Design the moving member of a 150 mm slide that carries a 4 kg tool without play. x is from its centreline, y from its rear end, z from the machine plate.

It straddles a fixed rail, 24 wide, top at z40. Between them run 4 mm balls at x±13, z37; over the stroke their cage uses y5.5 to y262.5. It bridges the rail up to z41.25.

The body leaves a channel x±24.5 with its floor at z33.3. A stop plate bolts on at y0 and a yoke at y274, each with M5 screws at x±17.2, z42.8 and 3 mm dowels at x±9.5, z45. The drive gives 393 N, 42 mm to one side of the stop.

Tools need M6 and 9 H7 sleeve seats at x0, y148.5/168.5/248.5/268.5, no higher than z55. M5 machine bolts with 8.5 mm heads must pass at x0, y88.5/108.5/128.5/188.5/208.5/228.5. Annual quantity 600.

The balls use almost the whole length, so both tracks run from end to end and can be ground in one pass. That and the point contact lead to 16MnCr5, milled, case-hardened along the tracks, ground and blackened.

The section is an inverted channel, 48 mm wide. Its legs are 10 mm thick and reach down to z = 33.8, with 0.5 mm clear of the body below and at each side. The web starts at z = 41.5, just above the cage, and is 7.5 mm thick. Below the 2.1 mm sleeve seats this leaves 5.4 mm for the M6 threads. The tool face comes to z = 49.

The tracks are pointed arches of 2.12 mm radius that touch the balls at 45 degrees, so the two rows also resist the yaw of 393 × 0.042 = 16.5 N m. Six 11 mm holes let the machine bolts and their key through. Each end has two M5 threads, 13 mm deep, and two pressed dowels.

CAD program (build123d, mm):

```python
"""Carriage."""

from math import cos, hypot, radians, sin, tan
from build123d import *

G18 = 9.728  # major diameter of G1/8, ISO 228
THREADS = {4: (0.7, 3.3), 5: (0.8, 4.2), 6: (1, 5), 14: (1, 13), G18: (0.907, 8.8)}  # pitch, tap drill
DRILL_POINT = 140
REAM_STOCK = 0.2
REAM_RUN_OUT = 1
LEAD, EDGE = 0.3, 0.3  # lead-in of holes, broken edge
SEAT_D, SEAT_DEPTH = 9, 2.1
GRID = 20
DOWEL_GRIP = 0.02
CARRIAGE_L = 274
CARRIAGE_HALF = 24
TOP_Z = 49
WEB_Z, LEG_Z, WEB_R = 41.5, 33.8, 0.76
BALL_D = 4
BALL_Z = 37
RAIL_HALF, TRACK_GAP = 12, 2
BALL_X, LEG_X = RAIL_HALF + TRACK_GAP / 2, RAIL_HALF + TRACK_GAP
ARCH_R, CONTACT_ANGLE = 0.53 * BALL_D, 45  # the tracks are pointed arches
PRELOAD = 0.001  # the balls are picked from graded lots to be this much over the tracks; they skid when the cage meets the pin in the rail that stops it
ARCH_OFFSET = ARCH_R - (BALL_D - PRELOAD) / 2  # from a ball's centre to that of a flank
RELIEF_W, RELIEF_REACH = 1, 2.5  # run-out for the grinding wheel at each track's root, from the balls' centres
FIRST_HOLE = CARRIAGE_L - 5.5
TOOL_HOLES = [FIRST_HOLE - GRID * k for k in (0, 1, 5, 6)]  # M6 with 9 H7 seats
ACCESS_HOLES, ACCESS_D = [FIRST_HOLE - GRID * k for k in (2, 3, 4, 7, 8, 9)], 11
END_SCREWS, END_THREAD = [(side * 17.2, 42.8) for side in (-1, 1)], 13
END_DOWELS = [(side * 9.5, 45) for side in (-1, 1)]
UP = (Align.CENTER, Align.CENTER, Align.MIN)
Y = Vector(0, 1, 0)
Z = Vector(0, 0, 1)


def facing(origin, way, across=None):
    """A place whose z points along way."""
    way = Vector(way).normalized()
    if across is not None:
        across = Vector(across) - way * way.dot(Vector(across))
    return Plane(origin=origin, z_dir=way, x_dir=across).location


def on_end(spots, y):
    """Points (x, z) of the cross-section, at y."""
    return [(x, y, z) for x, z in spots]


def pilot_depth(d, depth):
    return depth + 2.5 * THREADS[d][0]


def point_length(d):
    return d / 2 / tan(radians(DRILL_POINT / 2))


def hole(spots, way, d, depth, lead=0, point=False):
    """Holes from spots along way, with a 45 degree lead-in and a flat floor or the drill's point."""
    with Locations(*[facing(spot, way) for spot in spots]):
        Cylinder(d / 2, depth, align=UP, mode=Mode.SUBTRACT)
        if lead:
            Cone(d / 2 + lead, d / 2, lead, align=UP, mode=Mode.SUBTRACT)
        if point:
            with Locations((0, 0, depth)):
                Cone(d / 2, 0, point_length(d), align=UP, mode=Mode.SUBTRACT)


def tapped(spots, way, d, depth):
    hole(spots, way, THREADS[d][1], pilot_depth(d, depth), point=True)
    hole(spots, way, d, depth)


def dowel_hole(spots, way, d, depth):
    hole(spots, way, round(d - REAM_STOCK, 1), depth + REAM_RUN_OUT, point=True)
    hole(spots, way, d, depth, LEAD)


def near(vertices, *spots):
    return [min(vertices, key=lambda v: hypot(v.X - x, v.Y - y)) for x, y in spots]


def flank_centres(side, opens):
    """(x, z) centres of the upper and the lower flank of a track that opens toward the middle (-1) or away from it (1)."""
    return [(side * (BALL_X + opens * ARCH_OFFSET * cos(radians(CONTACT_ANGLE))), BALL_Z + way * ARCH_OFFSET * sin(radians(CONTACT_ANGLE))) for way in (-1, 1)]


def track_section(side, opens):
    with BuildSketch(Plane.XZ, mode=Mode.PRIVATE) as section:
        for centre, mode in zip(flank_centres(side, opens), (Mode.ADD, Mode.INTERSECT)):
            with Locations(centre):
                Circle(ARCH_R, mode=mode)
        with Locations((side * (BALL_X - opens * RELIEF_REACH / 2), BALL_Z)):
            Rectangle(RELIEF_REACH, RELIEF_W)
    return section.sketch


END_DOWEL_D = 3
END_DOWEL_L = 10

with BuildPart() as carriage:
    with BuildSketch(Plane.XZ) as section:
        Polygon((-CARRIAGE_HALF, LEG_Z), (-LEG_X, LEG_Z), (-LEG_X, WEB_Z), (LEG_X, WEB_Z), (LEG_X, LEG_Z), (CARRIAGE_HALF, LEG_Z), (CARRIAGE_HALF, TOP_Z), (-CARRIAGE_HALF, TOP_Z), align=None)
        fillet(near(section.vertices(), (-LEG_X, WEB_Z), (LEG_X, WEB_Z)), WEB_R)
    extrude(amount=CARRIAGE_L, dir=Y)
    for side in (-1, 1):
        extrude(track_section(side, -1), CARRIAGE_L, dir=Y, mode=Mode.SUBTRACT)
    chamfer(carriage.faces().sort_by(Axis.Z)[-1].edges(), EDGE)
    hole([(0, y, TOP_Z) for y in ACCESS_HOLES], -Z, ACCESS_D, TOP_Z - WEB_Z, LEAD)
    hole([(0, y, TOP_Z) for y in TOOL_HOLES], -Z, 6, TOP_Z - WEB_Z)
    hole([(0, y, TOP_Z) for y in TOOL_HOLES], -Z, SEAT_D, SEAT_DEPTH, LEAD)
    for y, way in (0, Y), (CARRIAGE_L, -Y):
        tapped(on_end(END_SCREWS, y), way, 5, END_THREAD)
        dowel_hole(on_end(END_DOWELS, y), way, END_DOWEL_D - DOWEL_GRIP, END_DOWEL_L / 2)

result = carriage.part
```
